Each side of the robot's grip needs a grille that lets the fan's exhaust out: 200,000 a year. Each passes about 0.8 L/s, at no more than 10 m/s, and must keep fingers out.

Measure x from the middle of the grip and z from the glass. The grip's wall is hollow in plan, radius 195 mm, and leans in 18° toward the top. In it is a recess 1 mm deep, 88.3 mm wide at its foot (z=66.5), 91.3 mm wide at z=74.6 and arched to z=80.6 in the middle. Behind it the wall is open over 41 x 9.4 mm, centred at x=0, z=73.4. Two 2.6 mm holes at x=±35, z=71.5 can locate the part. It may stand up to 2 mm out of the wall. Fingers press on it with about 30 N when the machine is lifted. The air is damp, up to 40 °C.

Air and fingers set the openings. Five slots of 9 x 2.6 mm give 110 mm², so 0.8 L/s leaves at about 7 m/s, and 2.6 mm is too narrow for a finger. They fan out by 12° a slot and still lie wholly over the opening behind.

I mould it in black ABS. The plate follows the curved, leaning wall and is 1.5 mm thick: 1 mm fills the recess and 0.5 mm stands proud. Along the arched upper edge a brow stands 1 mm out. The outline leaves 0.15 mm of play all round.

Two 2.4 mm pegs reach 2.5 mm behind the plate into the wall's holes. They are 0.2 mm loose there, so they only place the plate; two-part acrylic glue on the recess's floor, round the opening, holds it. Pegs and slots all run straight across the grip, not square to the curved face, so the tool opens in one direction without slides. The gate is on the lower edge.

CAD program (build123d, mm):

```python
"""Vent insert."""

import math
from build123d import *

CUT = Mode.SUBTRACT


def slope(angle):
    return math.tan(math.radians(angle))


BODY_R = 67
SCOOP_R, SCOOP_Y, SCOOP_Z = 195, 32, 64.5  # finger scoops beside the spine: radius in plan, foot of the wall
SCOOP_LEAN = 18
VENT_FOOT, VENT_HEAD, VENT_Z, VENT_END_Z, VENT_TOP_Z = 44, 45.5, 66.7, 74.5, 80.5
VENT_SUNK, VENT_PROUD, VENT_BROW = 1, 0.5, 1.6
SLOTS, SLOT_PITCH, SLOT_W, SLOT_L, SLOT_Z, SLOT_FAN = 5, 7.8, 2.6, 9, 73.4, 12
PEG_X, PEG_Z, PEG_D, PEG_L = 35, 71.5, 2.4, 2.5


def turned(*points, arc=360):
    """The profile (r, z), turned about z; a third number rounds that corner."""
    with BuildPart() as body:
        with BuildSketch(Plane.XZ) as profile:
            with BuildLine():
                Polyline(*[p[:2] for p in points], close=True)
            make_face()
            for r, z, radius in (p for p in points if len(p) == 3):
                fillet(profile.vertices().sort_by_distance((r, z, 0))[0], radius)
        revolve(revolution_arc=arc)
    return body.part


def scoop_wall(depth):
    """All that lies outside a skin this deep in the wall of the scoop on +y."""
    r, lean = SCOOP_R + depth / math.cos(math.radians(SCOOP_LEAN)), 40 * slope(SCOOP_LEAN)
    ring = turned((r - 120, SCOOP_Z - 40), (r - lean, SCOOP_Z - 40), (r + lean, SCOOP_Z + 40), (r - 120, SCOOP_Z + 40), arc=-180)
    return Pos(0, SCOOP_Y + SCOOP_R) * ring


def vent_prism(grow, lower=0):
    """The vent insert's outline, drawn out along +y."""
    with BuildPart() as prism:
        with BuildSketch(Plane.XZ) as outline:
            with BuildLine():
                end = VENT_END_Z + grow - lower
                arch = ThreePointArc((VENT_HEAD + grow, end), (0, VENT_TOP_Z + grow - lower), (-VENT_HEAD - grow, end))
                Polyline(arch @ 1, (-VENT_FOOT - grow, VENT_Z - grow), (VENT_FOOT + grow, VENT_Z - grow), arch @ 0)
            make_face()
            fillet(outline.vertices(), 1.5)
        extrude(amount=130, dir=(0, 1, 0))
    return prism.part


with BuildPart() as brow:  # the raised upper edge
    add(vent_prism(0))
    add(vent_prism(0.5, VENT_BROW + 0.5), mode=CUT)
    add(scoop_wall(0), mode=Mode.INTERSECT)
    add(scoop_wall(-2 * VENT_PROUD), mode=CUT)
with BuildPart() as pegs:
    with BuildSketch(Plane.XZ), Locations((-PEG_X, PEG_Z), (PEG_X, PEG_Z)):
        Circle(PEG_D / 2)
    extrude(amount=-BODY_R)
    add(scoop_wall(VENT_SUNK + PEG_L), mode=Mode.INTERSECT)
    add(scoop_wall(0), mode=CUT)
with BuildPart() as insert:
    add(vent_prism(0))
    add(scoop_wall(VENT_SUNK), mode=Mode.INTERSECT)
    add(scoop_wall(-VENT_PROUD), mode=CUT)
    add([brow.part, pegs.part])
    with BuildSketch(Plane.XZ):
        for k in range(-(SLOTS // 2), SLOTS // 2 + 1):
            with Locations((k * SLOT_PITCH, SLOT_Z)):
                SlotOverall(SLOT_L, SLOT_W, rotation=90 - k * SLOT_FAN)
    extrude(amount=-BODY_R, mode=CUT)

result = insert.part
```
